Barrel for a double-acting air cylinder, 30,000 a year. Longer strokes follow, and tooling is limited to 6,000 euros. z runs forward from the rear face.

- Piston, 39.8 mm: works from z 7.5 to 25.7.
- End wall, inserted from the front: 39.9 mm flange seats at z 5.5; 36.08 mm plug with O-ring reaches back to z 2.
- Collar, 41.95 mm with O-ring: seats at z 30, kept by a 42 mm DIN 472 circlip from z 34.8. Its hub ends at z 39.2, below the front face. The rod's flats start at z 40.3, outside.
- Two R 1/8 fittings, 14 mm across, on one side, within the length. They feed z 7.5 to 10 and z 25.7 to 30.
- Four M5 cap screws, 40 mm square, from either end, heads sunk.
- Later, 4 mm round slide-in switches.

Pressure: 1.5 MPa, 1,885 N on each end. Estimated blows: 9 kN rearward, 7 kN forward. Room: 63 x 58 mm.

One die must serve every stroke, so I extrude the section in 6063-T6, saw it to 39.5 mm, then bore, tap and anodise it. The die gives the flats, the port boss, the switch grooves and 6 mm lobes that leave 1.5 mm outside the screw counterbores.

The 40 mm bore stops at a ledge 2 mm wide and 4.5 mm thick. The end wall's load therefore lands on solid metal. At the front, the circlip bears on about 155 mm² of its groove's flank, so the 7 kN blow gives 45 MPa.

The ports sit at z 8 and 28.5, which keeps both fittings inside the end faces. Their 2.5 mm throats are offset to z 8.7 and 27, to open where air is wanted. The front port's floor is only 1 mm thick over the collar seat.

Tapered lead-ins at the ledge, the mouth and behind the circlip groove let the O-rings enter uncut.

CAD program (CadQuery, mm):

```python
"""Body."""

import cadquery as cq

BORE_D = 40
STROKE = 10  # +1.0/0
TRAVEL = STROKE + 0.2  # from stop to stop, so that no cylinder of a lot falls short
EDGE_BREAK = 0.2
ROOT_R = 0.4  # in loaded inside corners
BODY_L = 29.5 + STROKE
SIDE_W = 48
LOBE_R = 6
LOBE_BLEND_R = 1
BOSS_TOP = 31
BOSS_W = 15
BOSS_ROOT_W = 16.4
SWITCH_D = 4.15  # round groove for 4 mm cylinder switches
SWITCH_MOUTH = 3.05
SWITCH_OUT = 21.8
SWITCH_SPAN = 24.8
SECTION_R = 0.4
MOUNT_PITCH = 40
MOUNT_D = 5.5
MOUNT_CBORE_D = 9
MOUNT_CBORE_L = 7
MOUNT_SINK_D = 6  # in the counterbore's floor; clears the fillet under the screw's head
MOUNT_SINK_ANGLE = 118
PORT_D = 9.728
PORT_MOUTH_D = 10.4
PORT_Z = (8, BODY_L - 11)
PORT_THREAD_L = 7.4
PORT_DRILL_D = 8.6
PORT_DRILL_L = 9
THROAT_D = 2.5
THROAT_Z = (8.7, BODY_L - 12.5)
RECESS_D = 41
RECESS_L = 1
WALL_Z = 2
WALL_SEAT_D = 36
WALL_PLUG_L = 3.5
WALL_FLANGE_T = 2
WALL_T = WALL_PLUG_L + WALL_FLANGE_T
LEDGE_Z = WALL_Z + WALL_PLUG_L
LEDGE_LEAD = 0.4  # 30 degree lead-in for the wall and its gasket
LEDGE_LEAD_L = 0.7
PISTON_Z = WALL_Z + WALL_T
PISTON_L = 8
ROD_Z = PISTON_Z + PISTON_L
SEAT_D = 42
CLIP_GROOVE_D = 44.5
CLIP_GROOVE_W = 1.85
CLIP_Z = BODY_L - 4.7
COLLAR_Z = ROD_Z + TRAVEL
NECK_L = 4.3
SEAT_Z = COLLAR_Z + NECK_L
BORE_LEAD = 0.4  # 20 degree lead-in for the piston seal
BORE_LEAD_L = 1.1
GASKET_LEAD = 0.4  # 30 degree lead-ins, where the gasket enters the mouth and leaves the circlip groove
GASKET_LEAD_L = 0.7


def rims(part, *places):
    """The round edges at the given (diameter, z) places."""
    return part.edges("%CIRCLE").filter(
        lambda e: any(abs(2 * e.radius() - d) + abs(e.Center().z - z) < 1e-3 for d, z in places)
    )


def off_axis(edge):
    """The lesser distance of an upright edge from the planes of symmetry."""
    return min(abs(edge.Center().x), abs(edge.Center().y))


def extrusion():
    """The bar with the outline that the extrusion die forms."""
    side = SIDE_W / 2
    bar = (
        cq.Workplane("XY")
        .rect(SIDE_W, SIDE_W)
        .extrude(BODY_L)
        .rarray(MOUNT_PITCH, MOUNT_PITCH, 2, 2)
        .circle(LOBE_R)
        .extrude(BODY_L)
        .edges("|Z")
        .filter(lambda e: off_axis(e) < side - LOBE_R)
        .fillet(LOBE_BLEND_R)
    )
    boss = (
        cq.Workplane("XY")
        .polyline([(side, -BOSS_ROOT_W / 2), (BOSS_TOP, -BOSS_W / 2), (BOSS_TOP, BOSS_W / 2), (side, BOSS_ROOT_W / 2)])
        .close()
        .extrude(BODY_L)
    )
    bar = bar.union(boss)

    switch_places = [(SWITCH_OUT, -SWITCH_SPAN / 2), (SWITCH_OUT, SWITCH_SPAN / 2)]
    grooves = (
        cq.Workplane("XY")
        .pushPoints(switch_places)
        .circle(SWITCH_D / 2)
        .extrude(BODY_L)
        .pushPoints(switch_places)
        .rect(SWITCH_D, SWITCH_MOUTH, centered=(False, True))
        .extrude(BODY_L)
    )
    for angle in (0, 90, 180, 270):
        bar = bar.cut(grooves.rotate((0, 0, 0), (0, 0, 1), angle))

    between_lobes = (SWITCH_SPAN + SWITCH_D) / 2
    return bar.edges("|Z").filter(lambda e: 1 < off_axis(e) < between_lobes).fillet(SECTION_R)


bore_corners = [  # (diameter, z)
    # Bore, ledge and seat of the rear wall, and the recess behind them
    (0, 0),
    (RECESS_D, 0),
    (RECESS_D, RECESS_L),
    (WALL_SEAT_D, RECESS_L),
    (WALL_SEAT_D, LEDGE_Z - LEDGE_LEAD_L),
    (WALL_SEAT_D + 2 * LEDGE_LEAD, LEDGE_Z),
    (BORE_D, LEDGE_Z),
    # Collar seat and circlip groove
    (BORE_D, SEAT_Z - BORE_LEAD_L),
    (BORE_D + 2 * BORE_LEAD, SEAT_Z),
    (SEAT_D, SEAT_Z),
    (SEAT_D, CLIP_Z - GASKET_LEAD_L),
    (SEAT_D + 2 * GASKET_LEAD, CLIP_Z),
    (CLIP_GROOVE_D, CLIP_Z),
    (CLIP_GROOVE_D, CLIP_Z + CLIP_GROOVE_W),
    (SEAT_D, CLIP_Z + CLIP_GROOVE_W),
    (SEAT_D, BODY_L - GASKET_LEAD_L),
    (SEAT_D + 2 * GASKET_LEAD, BODY_L),
    (0, BODY_L),
]
bore = (
    cq.Workplane("XZ")
    .polyline([(d / 2, z) for d, z in bore_corners])
    .close()
    .revolve(360, (0, 0, 0), (0, 1, 0))
)
body = extrusion().cut(bore)
body = rims(body, (BORE_D, LEDGE_Z)).fillet(ROOT_R)
body = rims(body, (RECESS_D, 0), (WALL_SEAT_D, RECESS_L)).chamfer(EDGE_BREAK)

# Mounting holes
for end in (">Z", "<Z"):
    body = (
        body.faces(end)
        .workplane(origin=(0, 0, 0))
        .rarray(MOUNT_PITCH, MOUNT_PITCH, 2, 2)
        .cboreHole(MOUNT_D, MOUNT_CBORE_D, MOUNT_CBORE_L)
    )
    body = (
        body.faces(end)
        .workplane(offset=-MOUNT_CBORE_L, origin=(0, 0, 0))
        .rarray(MOUNT_PITCH, MOUNT_PITCH, 2, 2)
        .cskHole(MOUNT_D, MOUNT_SINK_D, MOUNT_SINK_ANGLE, MOUNT_CBORE_L)
    )
body = rims(body, (MOUNT_CBORE_D, 0), (MOUNT_CBORE_D, BODY_L)).chamfer(EDGE_BREAK)

# Ports and their throats
boss_face = cq.Workplane("YZ", origin=(BOSS_TOP, 0, 0))
body = (
    body.copyWorkplane(boss_face)
    .pushPoints([(0, z) for z in PORT_Z])
    .cskHole(PORT_D, PORT_MOUTH_D, 90, PORT_THREAD_L)
    .pushPoints([(0, z) for z in PORT_Z])
    .hole(PORT_DRILL_D, PORT_DRILL_L)
    .pushPoints([(0, z) for z in THROAT_Z])
    .hole(THROAT_D, BOSS_TOP)
)

result = body
```
